Datum: spindle axis at the blade's mid-plane; x rearward, y toward the motor, z up. Sizes in mm.

- Carries a tile saw's spindle and motor, and guards at least 170 degrees of its 125 blade. The flanges stay reachable.
- Spindle unit: spigot 36.96, seated at y 11, M5 screws at x ±25; tail bearing 17 x 6 from y 39.
- Motor shaft at z 24: bearing 26 x 8 from y 39; 70 fan up to y 62, whose air leaves here.
- Gears: 34.7 on the spindle, y 26 to 36; 16.5 pinion on the motor shaft, y 25 to 37.
- Motor housing: 104 x 85 outline, meets at y 60; M5 screws at (x, z) 0, 75 and ±31, -14.5.
- Fan's baffle: 99 x 80, rests on this part at y 63.5.
- Hinge: 6.95 bush at x -84.5, z -5.5, between ears at y 10.35 and 32.15.
- Depth strap: inner radius 156.5 about the hinge, middle at y 20.5; M6 screw 5.5 degrees up.
- Base top: z -22.5.
- Load: 200 N down at x 76, y 77.
- Slurry; 30,000 a year.

Gears, hinge, clamp and guard must all stay true to the spindle, so they share one casting in A380, die cast and powder coated. Seats for the 37, 17 and 26 mm fits are cast undersize and bored. The clamp face is machined to a curve about the hinge.

The guard's hollow has a radius of 65 mm, 2.5 mm clear of the blade. Its face is open around the flanges for the spanners. The case round the spindle is held to a radius of 21.8 mm, which clears the base by 0.7 mm.

The load stands 56 mm to the side of the hinge and twists its arm with 11 N·m. Two ribs, 3.7 and 3.4 mm thick at the root and 1.1 mm thinner at the edge, and a 3 mm web make the arm a channel.

Nine air slots face down, so they also drain the motor, and the wall to the wet blade is closed. Guard, slots, top lug and clamp block each need a slide in the die. A spigot 3.5 mm long centres the motor housing.

The part in CadQuery (millimetres):

```python
"""Gear housing."""

import cadquery as cq
from math import asin, atan2, copysign, cos, pi, radians, sin, sqrt, tan

BLADE_D = 125
SPINDLE_Z = BLADE_D / 2
DRAFT = 1
CENTRES = 24
TAIL = (6, 17, 6)
FRONT = (9, 26, 8)
TAIL_Y = 39
FRONT_Y = 39
TAIL_FLOOR = TAIL_Y + TAIL[2] + 0.5  # the main bearing locates the spindle, and the tail bearing floats
SEAT_Y = 11
REGISTER_D = 37
CAVITY_END = 38
SEAT_D, HOLDER_THREAD, CAP_Y = 64, 11, TAIL_FLOOR + 3
HOLDER_SCREWS = [(-25, 0), (25, 0)]
CAST_STOCK = 0.4
GUARD_R, GUARD_FACE, GUARD_BACK, GUARD_WALL, GUARD_EDGE, BACK_Y = 68, -15, 10.5, 2.5, 8, 13.5
HOLLOW_R, MOUTH_R, MOUTH_TOP, JOINT_Y = 65, 44, 39, 60
LUG_Y, LUG_W, END_BLOCK, BLOCK_END = 45, 11.5, (70.5, 3.5), 31
BLOCK_FLOOR, ARROW = 11.5, [(46.5, 26.5), (50, 27), (51.5, 21.5), (55.5, 21.5), (51, 12), (48.5, 19.5)]
TOP_SCREW, LOW_SCREWS = (0, 51), [(-31, -38.5), (31, -38.5)]  # about the motor's axis
LUG_THREAD = 14
LOW_CORE = 7.5
LEAD_D = 3.7
LEAD_L = 11
SPIGOT_INSET, SPIGOT_L, GATE_LAND = 1.1, 3.5, (30, -21.8)  # the spigot that centres the motor housing; the gate's width and z
AIR_SLOT_W, AIR_SLOTS = 5, [*((x, 50, -20, 13) for x in range(-16, 17, 8)), *((x, y, -3, 17) for x in (-40.5, 40.5) for y in (26.5, 47.5))]  # x, y, z, length
HINGE, HINGE_Y, HINGE_BORE = (-84.5, -5.5), 32, 7  # about the spindle
HINGE_RIB_T, HINGE_RIBS = 4, [(-6, (-46, 4.5)), (2, (-50, 17))]  # each rib's underside: above the hinge's axis, and where it ends in the barrel
HINGE_Z = SPINDLE_Z + HINGE[1]
HINGE_AT = (HINGE[0], (GUARD_BACK + HINGE_Y) / 2, HINGE_Z)
BARREL_R = 50
BARREL_H = 85
PAD_W = 104
PAD_H = 42
PAD_R = 8
BAFFLE_Y = JOINT_Y + SPIGOT_L
STRAP_R = 156.5
STRAP_Y = 20.5
CLAMP_ANGLE = 5.5
CLAMP_FACE = STRAP_R - 0.04


def across(y):
    """The plane square to the spindle at station y; its sketches are in (x, z)."""
    return cq.Plane.named("XZ", (0, y, 0))


def drawn(wire, plane, length, draft):
    """An outline drawn from a plane along its normal, narrowing by its draft."""
    start = cq.Location(plane)
    if not draft:
        return cq.Solid.extrudeLinear(wire.moved(start), [], plane.zDir * length)
    small = wire.offset2D(-abs(length) * tan(radians(draft)), "intersection")[0]
    end = start * cq.Location((0, 0, length))
    return cq.Solid.makeLoft([wire.moved(start), small.moved(end)], True)


def prism(wire, y0, y1, draft=DRAFT):
    """An outline drawn from y0 to y1, narrowing by its draft."""
    return drawn(wire, across(y0), y0 - y1, draft)


def pin(at, d, y0, y1, draft=DRAFT):
    """A round boss or core pin of diameter d at y0, narrowing toward y1."""
    length = abs(y1 - y0)
    start, direction = cq.Vector(at[0], y0, at[1]), cq.Vector(0, copysign(1, y1 - y0), 0)
    if not draft:
        return cq.Solid.makeCylinder(d / 2, length, start, direction)
    return cq.Solid.makeCone(d / 2, d / 2 - length * tan(radians(draft)), length, start, direction)


def rounded(wire, radius, where=lambda v: True):
    """An outline with the chosen corners rounded."""
    face = cq.Face.makeFromWires(wire)
    return face.fillet2D(radius, [v for v in face.Vertices() if where(v)]).outerWire()


def outline(points, radius=0):
    wire = cq.Wire.makePolygon([cq.Vector(*p) for p in points], close=True)
    return rounded(wire, radius) if radius else wire


def pad(at, length, width, radius=0, angle=0):
    x, y = length / 2, width / 2
    wire = outline([(-x, -y), (x, -y), (x, y), (-x, y)], radius)
    return wire.moved(cq.Location((at[0], at[1], 0), (0, 0, 1), angle))


def from_hinge(r, angle):
    """(x, z) about the spindle of a place r from the hinge."""
    return HINGE[0] + r * cos(radians(angle)), HINGE[1] + r * sin(radians(angle))


def raised(at):
    """(x, z) about the spindle of a place given about the motor's axis."""
    return at[0], at[1] + CENTRES


def barrel_section(grow):
    """Two arcs and the pads for the brushes about the motor's axis, shared by both housings."""
    x, y, r = PAD_W / 2 + grow, PAD_H / 2 + grow, PAD_R + grow
    flat_x, flat_y, top = x - r, y - r, BARREL_H / 2 + grow
    neck = sqrt((BARREL_R + grow) ** 2 - (y + BARREL_R - BARREL_H / 2) ** 2)  # where the arcs meet the pads
    section = (
        cq.Workplane("XY")
        .moveTo(neck, -y)
        .lineTo(flat_x, -y)
        .tangentArcPoint((r, r))
        .lineTo(x, flat_y)
        .tangentArcPoint((-r, r))
        .lineTo(neck, y)
        .threePointArc((0, top), (-neck, y))
        .lineTo(-flat_x, y)
        .tangentArcPoint((-r, -r))
        .lineTo(-x, -flat_y)
        .tangentArcPoint((r, -r))
        .lineTo(-neck, -y)
        .threePointArc((0, -top), (neck, -y))
        .close()
        .val()
    )
    section = rounded(section, 3 - grow, lambda v: abs(v.X) < PAD_W / 2 - PAD_R - 0.01)
    return section.moved(cq.Location((0, CENTRES, 0)))


def lug_section(width, foot):
    """An upright lug with a round top about its screw."""
    r = width / 2
    return (
        cq.Workplane("XY")
        .moveTo(r, 0)
        .threePointArc((0, r), (-r, 0))
        .lineTo(-r, -foot)
        .lineTo(r, -foot)
        .close()
        .val()
    )


def guard_hollow():
    """The blade's room and the end block's pocket, which a slide draws out downward."""
    lean = tan(radians(0.7))
    side = radians(1.5)
    x, z = HOLLOW_R * cos(side), HOLLOW_R * sin(side)
    foot_x, foot_z = x + 90 * sin(side), z - 90 * cos(side)
    plan = (
        cq.Workplane("XY")
        .moveTo(x, z)
        .threePointArc((0, HOLLOW_R), (-x, z))
        .lineTo(-foot_x, foot_z)
        .lineTo(foot_x, foot_z)
        .close()
        .val()
    )
    front = GUARD_FACE + GUARD_WALL
    wedge = (
        cq.Workplane("YZ")
        .polyline([
            (front - 100 * lean, -100),
            (GUARD_BACK + 100 * lean, -100),
            (GUARD_BACK - 100 * lean, 100),
            (front + 100 * lean, 100),
        ])
        .close()
        .extrude(100, both=True)
    )
    pocket = pad((END_BLOCK[0] + 0.5, 1.5), 4.5, 10, 1.5)
    return (
        cq.Workplane(obj=prism(plan, GUARD_FACE, BACK_Y, 0))
        .intersect(wedge)
        .faces("<Y")
        .edges("not <Z")
        .fillet(GUARD_EDGE - GUARD_WALL)
        .union(drawn(pocket, cq.Plane.named("XY", (0, 0, END_BLOCK[1] + 4)), -60, -1.5))
    )


def guard_shell():
    plan = (
        cq.Workplane("XY")
        .moveTo(GUARD_R, 0)
        .threePointArc((0, GUARD_R), (-GUARD_R, 0))
        .lineTo(-GUARD_R, -12.5)
        .lineTo(GUARD_R, -2.5)
        .close()
        .val()
    )

    def on_mouth(angle):
        return MOUTH_R * cos(angle), MOUTH_R * sin(angle)

    # The mouth's circle is flat on top and opens into a sloping lower edge
    slope = atan2(5.4 + 0.8, 160)
    rise = asin((5.4 - 0.8) / 2 * cos(slope) / MOUTH_R)
    right, left, top = slope + rise, pi + slope - rise, asin(MOUTH_TOP / MOUTH_R)
    mouth = (
        cq.Workplane("XY")
        .moveTo(*on_mouth(right))
        .threePointArc(on_mouth((right + top) / 2), on_mouth(top))
        .lineTo(*on_mouth(pi - top))
        .threePointArc(on_mouth((pi - top + left) / 2), on_mouth(left))
        .lineTo(-80, -0.8)
        .lineTo(-80, -50)
        .lineTo(80, -50)
        .lineTo(80, 5.4)
        .close()
        .val()
    )
    mouth = rounded(mouth, 7, lambda v: abs(v.X) < MOUTH_R + 1)
    badge = (
        cq.Workplane("XY")
        .moveTo(-38, 42)
        .lineTo(38, 42)
        .radiusArc((16, 57), -45)
        .lineTo(-16, 57)
        .radiusArc((-38, 42), -45)
        .close()
        .val()
    )
    badge = rounded(badge, 3, lambda v: v.Y < 43)
    return (
        cq.Workplane(obj=prism(plan, GUARD_BACK, GUARD_FACE, 1.5))
        .faces("<Y")
        .edges("not <Z")
        .fillet(GUARD_EDGE)
        .union(prism(plan, GUARD_BACK, BACK_Y, 0))
        .cut(prism(mouth, GUARD_FACE, GUARD_FACE + GUARD_EDGE + 0.5, 2))
        .cut(prism(badge, GUARD_FACE, GUARD_FACE + 0.8, 0))
        .union(prism(outline(ARROW), GUARD_FACE, GUARD_FACE - 0.6, 0))
    )


def gear_casting():
    """The gear housing as it leaves the die, with stock in its seats."""
    top, pinion, joint = raised(TOP_SCREW), (0, CENTRES), JOINT_Y + CAST_STOCK
    end_block = (
        cq.Workplane(obj=prism(pad(END_BLOCK, 13, 14.5, 4), GUARD_BACK, -9, 1.5))
        .faces("<Y")
        .edges()
        .fillet(2.8)
        .cut(pin((END_BLOCK[0] + 1, END_BLOCK[1] + 1.5), 3, -9, -5, 5))
    )

    # a slide draws the top lug upward
    lug = outline([(side * (LUG_W / 2 + wider), top[1] + z) for side, wider, z in ((-1, 0.3, -10), (1, 0.3, -10), (1, -0.15, LUG_W / 2), (-1, -0.15, LUG_W / 2))])
    lug = rounded(lug, LUG_W / 2 - 0.3, lambda v: v.Y > top[1])
    lean = tan(radians(1.5))
    below = (
        cq.Workplane("YZ")
        .polyline([
            (LUG_Y - 3, top[1] - 15),
            (LUG_Y - 15 * lean, top[1] - 15),
            (LUG_Y + 15 * lean, top[1] + 15),
            (LUG_Y - 3, top[1] + 15),
        ])
        .close()
        .extrude(LUG_W, both=True)
    )
    top_lug = (
        cq.Workplane(obj=prism(lug, joint, LUG_Y - 1, 0))
        .cut(below)
        .faces("<Y")
        .edges("not <Z")
        .fillet(1.2)
    )

    housing = (
        guard_shell()
        .union(end_block)
        .union(prism(barrel_section(0.9), GUARD_BACK, joint))
        .union(top_lug)
        .union(prism(barrel_section(CAST_STOCK - SPIGOT_INSET), joint, BAFFLE_Y, 2))
    )
    for x, z in LOW_SCREWS:
        place = cq.Location((x, 0, z + CENTRES), (0, 1, 0), 180 - copysign(34, x))
        housing = housing.union(prism(lug_section(12.4, 10), GUARD_BACK, joint).moved(place))
    # Hinge eye; two ribs and a web make its arm a channel, which the overhung motor and handle twist
    housing = housing.union(pin(HINGE, 13, GUARD_BACK, HINGE_Y, 1.5))
    for rise, (x, z) in HINGE_RIBS:
        rib = outline([(HINGE[0], HINGE[1] + rise), (x, z), (x, z + HINGE_RIB_T), (HINGE[0], HINGE[1] + rise + HINGE_RIB_T)])
        housing = housing.union(prism(rib, GUARD_BACK, HINGE_Y, 1.5))
    web = outline([(HINGE[0], HINGE[1] - 5), (-66.5, -11), (-66, 10), (HINGE[0], HINGE[1] + 5)])
    housing = housing.union(prism(web, GUARD_BACK, BACK_Y))
    # Clamp block and its rib
    block = outline([from_hinge(STRAP_R + r, a) for r, a in ((0.9, 2.5), (0.9, 11.2), (-9, 11.8), (-9, 2.5))], 1)
    housing = (
        housing
        .union(prism(block, GUARD_BACK, BLOCK_END, 1.5))
        .union(prism(pad((59.5, 18.5), 19, 3.4), GUARD_BACK, 46))
        .cut(prism(barrel_section(-2.3), BAFFLE_Y, BACK_Y))
    )
    # Gear case, the gate's land, screw bosses, and corner ribs whose ends hold the baffle
    housing = (
        housing
        .union(cq.Workplane().add([
            pin((0, 0), REGISTER_D + 6.5, GUARD_BACK, CAVITY_END + 3, 1.5),
            prism(pad((0, -8), 42, 11), GUARD_BACK, CAVITY_END + 3, 1.5),
        ]))
        .union(prism(pad((0, GATE_LAND[1] + 4), GATE_LAND[0], 8), GUARD_BACK, BACK_Y))
        .union(pin((0, 0), TAIL[1] + 6, CAVITY_END, CAP_Y, 3))
        .union(pin(pinion, FRONT[1] + 6.5, GUARD_BACK, FRONT_Y + FRONT[2], 1.5))
        .union(cq.Workplane().add([pin(at, 11, GUARD_BACK, 28, 2) for at in HOLDER_SCREWS]))
    )
    for sx, sz in ((1, 1), (-1, 1), (-1, -1), (1, -1)):
        at = raised((sx * (PAD_W / 2 - PAD_R + 3.1), sz * (PAD_H / 2 - PAD_R + 3.1)))
        housing = housing.union(prism(pad(at, 5.4, 4, 0, 45 * sx * sz), GUARD_BACK, BAFFLE_Y))
    return (
        housing
        .cut(guard_hollow())
        .cut(cq.Workplane().add([*front_cores(), *back_cores(), *block_cores(), *air_cores()]))
    )


def front_cores():
    """What the die's front half cores out, with stock for the cutter."""
    return [
        pin((0, 0), REGISTER_D - 0.6, GUARD_BACK - 1, CAVITY_END - 0.4, 1.5),
        pin((0, 0), TAIL[1] - 0.6, CAVITY_END - 1, TAIL_FLOOR - 0.4, 3),
        pin((0, 0), 13, TAIL_FLOOR - 1, TAIL_FLOOR + 0.8, 5),
        *[pin(raised(at), LOW_CORE, GUARD_BACK - 1, JOINT_Y - LUG_THREAD - 2, 1.7) for at in LOW_SCREWS],
        *[pin(at, LEAD_D, GUARD_BACK - 1, GUARD_BACK + LEAD_L - 1, 2) for at in HOLDER_SCREWS],
        pin(HINGE, HINGE_BORE - 0.6, GUARD_BACK, HINGE_AT[1], 2),
    ]


def back_cores():
    """The pinion's pocket, its bearing seat, and leads for the drills."""
    joint = JOINT_Y + CAST_STOCK
    return [
        pin((0, CENTRES), FRONT[1] - 0.6, FRONT_Y + FRONT[2], FRONT_Y + 0.4, 3),
        pin((0, CENTRES), 22, FRONT_Y + 1, BACK_Y + 1, 1.8),
        *[pin(raised(at), LEAD_D, joint, joint - LEAD_L, 2) for at in (TOP_SCREW, *LOW_SCREWS)],
        pin(HINGE, HINGE_BORE - 0.6, HINGE_Y, HINGE_AT[1], 2),
        prism(pad((0, CENTRES + BARREL_H / 2 + 2), 6.4, 3.6, 1), joint, joint - LEAD_L, 2),
    ]


def air_cores():
    """The air outlets, which a slide draws downward. They face the base, so they drain the motor, and the wall to the wet blade is shut."""
    inside = prism(barrel_section(-3.8), JOINT_Y, BACK_Y, 0)
    cores = []
    for x, y, z, length in AIR_SLOTS:
        slot = drawn(pad((x, y), AIR_SLOT_W + 0.4, length, 1.5), cq.Plane.named("XY", (0, 0, z)), 10, 3)
        cores += slot.cut(inside).Solids()
    return cores


def block_cores():
    """Pockets behind the strap and a lead for the wing screw's drill, which a slide draws along x."""
    x, z = from_hinge(STRAP_R + 2.5, CLAMP_ANGLE)
    z -= 0.7
    depth, draft = 9.5, 2.5
    pockets = [pad((STRAP_Y, z + 9.5), 15, 6.5, 1.5), *[pad((STRAP_Y + side * 6.4, z - 0.5), 3, 8, 1.2) for side in (-1, 1)]]
    lead = cq.Solid.makeCone(
        LEAD_D / 2, LEAD_D / 2 - depth * tan(radians(draft)), depth, cq.Vector(x, STRAP_Y, z), cq.Vector(-1, 0, 0)
    )
    return [lead, *[drawn(pocket, cq.Plane.named("YZ", (x, 0, 0)), -depth, draft) for pocket in pockets]]


cuts = [
    pin((0, 0), SEAT_D, GUARD_BACK - 2, SEAT_Y, 0),
    pin((0, 0), REGISTER_D, SEAT_Y, CAVITY_END, 0),
    pin((0, 0), TAIL[1], CAVITY_END, TAIL_FLOOR, 0),
    pin((0, CENTRES), FRONT[1], FRONT_Y, JOINT_Y, 0),
    pin(HINGE, HINGE_BORE, GUARD_BACK - 1, HINGE_Y, 0),
]
for d, more in ((5, 0), (4.2, 2)):  # M5, and its tapping drill
    cuts += [pin(at, d, SEAT_Y, SEAT_Y + HOLDER_THREAD + more, 0) for at in HOLDER_SCREWS]
    cuts += [pin(raised(at), d, BAFFLE_Y, JOINT_Y - LUG_THREAD - 3 * more, 0) for at in LOW_SCREWS]
cuts += [pin(raised(TOP_SCREW), 5, BAFFLE_Y, LUG_Y - 1, 0)]
housing = gear_casting().cut(cq.Workplane().add(cuts))

# The joint face and its spigot, cut with the front bearing's seat
spigot_end = JOINT_Y + SPIGOT_L + 1
spigot = prism(barrel_section(-SPIGOT_INSET), JOINT_Y, spigot_end, 0)
housing = housing.cut(pin((0, CENTRES), 2 * PAD_W, JOINT_Y, spigot_end, 0).cut(spigot))

# The clamp face, curved about the hinge, and the wing screw's thread
clamp_end = BLOCK_FLOOR + BLOCK_END
clamp = pin(HINGE, 2 * (STRAP_R + 8), BLOCK_FLOOR, clamp_end, 0).cut(pin(HINGE, 2 * CLAMP_FACE, BLOCK_FLOOR, clamp_end, 0))
x, z = from_hinge(STRAP_R, CLAMP_ANGLE)
inward = cq.Vector(-cos(radians(CLAMP_ANGLE)), 0, -sin(radians(CLAMP_ANGLE)))
housing = housing.cut(clamp).cut(cq.Solid.makeCylinder(3, 13, cq.Vector(x, STRAP_Y, z), inward))

result = housing
```
